- Stiffens the bend in the sloping top plate of a machine's toe shoe, so that a boot or a knock does not work the bend open.
- Datum: the shoe's rear face and the floor. The top plate's upper face runs from 5 mm ahead and 46 mm up, to 37 ahead and 40 up, then down to 84 ahead and 14 up. The bend's outside radius is 12 mm.
- The plate is 3 mm steel, 170 mm wide. Ribs stand 62 mm either side of its middle.
- The shoe's upright wall ends 4 mm ahead of the datum.
- Stray knocks only, no rated load. Used indoors and on wet yards.
- 160 a year.

The rib has to add depth where the plate bends, so its lower edge follows the plate's upper face, including the 12 mm bend radius. It is then fully seated for welding.

The upper edge sets the stiffness. The rib is 6 mm high at the rear, rises to about 12 mm just ahead of the bend, and falls to 4 mm at the front. It stops 6 mm short of the plate's tip and leaves about 1 mm to the upright wall. A 9 mm radius rounds the crest for a boot. The upper front corner, 4 mm above the plate, has a 3 mm radius: left sharp, at 130 degrees, it could catch a boot.

It is laser-cut from 6 mm S235, which welds to the steel plate and is powder coated with it. A flat profile needs no folding or machining.

CAD program (CadQuery, mm):

```python
"""Shoe rib, drawn lying flat: x runs ahead from the shoe's rear face, y up from the floor, and z = 0 is the middle of its thickness."""

import cadquery as cq


class Fold:
    """Sheet thickness and inside bend radius."""

    def __init__(self, t, r=0):
        self.t = t
        self.r = r


LEAD_IN = 0.5
SHOE, RAMP = Fold(4, 4), Fold(3, 9)
RAMP_Z, RAMP_KNEE, RAMP_TIP = 43, (36, 37), (83, 11)  # its underside, from the shoe's back
RIB_T = 6
RIB_H = 12
RIB_NOSE = 3  # radius of the upper front corner, so that no boot catches on it
RAMP_LINE = [(SHOE.t + LEAD_IN, RAMP_Z), RAMP_KNEE, RAMP_TIP]


def shifted(line, by):
    """The open line parallel to the given one, on its left."""
    ways = [cq.Vector(a[1] - b[1], b[0] - a[0]).normalized() for a, b in zip(line, line[1:])]
    mitres = [(a + b) * (1 / (1 + a.dot(b))) for a, b in zip([ways[0], *ways], [*ways, ways[-1]])]
    return [(x + by * m.x, y + by * m.y) for (x, y), m in zip(line, mitres)]


root, knee, tip = shifted(RAMP_LINE, RAMP.t)
toe = cq.Vector(*tip) + (cq.Vector(*knee) - cq.Vector(*tip)).normalized() * RIB_T
nose = (toe.x, toe.y + RIB_H / 3)
brow = (knee[0] + RIB_H, knee[1] + RIB_H / 2)

rib = (
    cq.Workplane("XY", origin=(0, 0, -RIB_T / 2))
    .polyline([root, knee, (toe.x, toe.y), nose, brow, (root[0], root[1] + RIB_H / 2)])
    .close()
    .extrude(RIB_T)
)
for corner, radius in [(knee, RAMP.r + RAMP.t), (nose, RIB_NOSE), (brow, RAMP.r)]:
    rib = rib.edges("|Z").edges(cq.selectors.NearestToPointSelector((*corner, 0))).fillet(radius)

result = rib
```
